- This shaft carries a swinging arm of a force-feedback controller and takes a balance spring's torque to it. 180 are needed a year.
- Datum: the arm's mid-plane, measured along the pivot.
- Arm: seat face at 5.5 mm, an 8 mm centring bore below it, four M3 screws on a 17 mm circle coming from the arm's side.
- Bearings: two, 8 × 22 × 7, with outer faces at 13 and 34 mm; the inner rings' lands are 12.1 mm across. A wave washer needs a 0.5 mm gap beyond the second.
- Spring lever: starts at 34.5 mm. Its pocket is 6.1 mm wide and 2.5 mm deep, and an M4 screw holds it.
- Loads: 16 N m of bending and 100 N at the arm when the handle is pushed hard; a spring pull of up to 238 N on a 10 mm lever.
- Swing: 100°, with as little friction as possible.

Bending decides the steel. At the first bearing it is 16 N m plus 100 N × 16.5 mm, or 17.7 N m. In an 8 mm journal that is about 350 MPa, too much for a free-cutting stainless steel, so I use 42CrMo4 with a thin nickel coat.

The bearing seats and the shoulder are turned in one chucking, so they run true to each other. The 24 mm flange is 5 mm thick and holds the four M3 threads. Next to it an 11.5 mm shoulder meets only the bearing's inner ring.

The shaft ends at 37 mm. The lever's pocket floor seats on that end, which fixes the washer's gap at 0.5 mm however hard the M4 screw is tightened. No screw force passes through the balls. Two milled flats, 6 mm apart, turn the lever. The M4 thread is 8.5 mm deep.

CAD program (CadQuery, mm):

```python
"""Arm shaft. Two flats at its end drive the spring lever."""

import cadquery as cq

PITCH = {2: 0.4, 2.5: 0.45, 3: 0.5, 4: 0.7, 5: 0.8, 6: 1}  # ISO 261 coarse
LEAD_IN = 0.3
F608 = (8, 22, 7, 25, 1.5, 12.1)
WAVE_GAP = 0.5
POST_LOW = 13
POST_TOP = 34
TANG_W = 6
TANG_H = 2.5
LEVER_SCREW = 4
SECTOR_T = 11
ARM_FLANGE, ARM_FLANGE_T, ARM_CIRCLE, ARM_PILOT, ARM_FLOOR = 24, 5, 17, 8, 4


def level(z):
    return cq.Workplane("XY", origin=(0, 0, z))


LEVER_LOW = POST_TOP + WAVE_GAP
ARM_SHAFT_END = LEVER_LOW + TANG_H
ARM_SHAFT = [
    (0, SECTOR_T / 2 - ARM_FLOOR),
    (ARM_PILOT / 2 - 0.01 - LEAD_IN, SECTOR_T / 2 - ARM_FLOOR),
    (ARM_PILOT / 2 - 0.01, SECTOR_T / 2 - ARM_FLOOR + LEAD_IN),
    (ARM_PILOT / 2 - 0.01, SECTOR_T / 2),
    (ARM_FLANGE / 2, SECTOR_T / 2),
    (ARM_FLANGE / 2, SECTOR_T / 2 + ARM_FLANGE_T),
    (F608[5] / 2 - 0.3, SECTOR_T / 2 + ARM_FLANGE_T),
    (F608[5] / 2 - 0.3, POST_LOW),
    (F608[0] / 2, POST_LOW),
    (F608[0] / 2, ARM_SHAFT_END - 0.5),
    (F608[0] / 2 - 0.5, ARM_SHAFT_END),
    (0, ARM_SHAFT_END),
]
TANG_ROOT = LEVER_LOW - 0.1

shaft = cq.Workplane("XZ").polyline(ARM_SHAFT).close().revolve(360, (0, 0, 0), (0, 1, 0))

# Flange bolt holes
shaft = (
    shaft.copyWorkplane(level(SECTOR_T / 2 + ARM_FLANGE_T))
    .polarArray(ARM_CIRCLE / 2, 45, 360, 4)
    .hole(3, ARM_FLANGE_T)
)

# Flats of the tang
shaft = shaft.cut(
    level(TANG_ROOT)
    .pushPoints([(0, -0.75 * TANG_W), (0, 0.75 * TANG_W)])
    .rect(2 * F608[0], TANG_W / 2)
    .extrude(ARM_SHAFT_END - TANG_ROOT)
)

# A blind thread with the tap drill's run-out under it
shaft = (
    shaft.copyWorkplane(level(ARM_SHAFT_END))
    .hole(LEVER_SCREW, 8.5)
    .copyWorkplane(level(ARM_SHAFT_END))
    .hole(LEVER_SCREW - PITCH[LEVER_SCREW], 8.5 + 2 * PITCH[LEVER_SCREW])
)

result = shaft
```
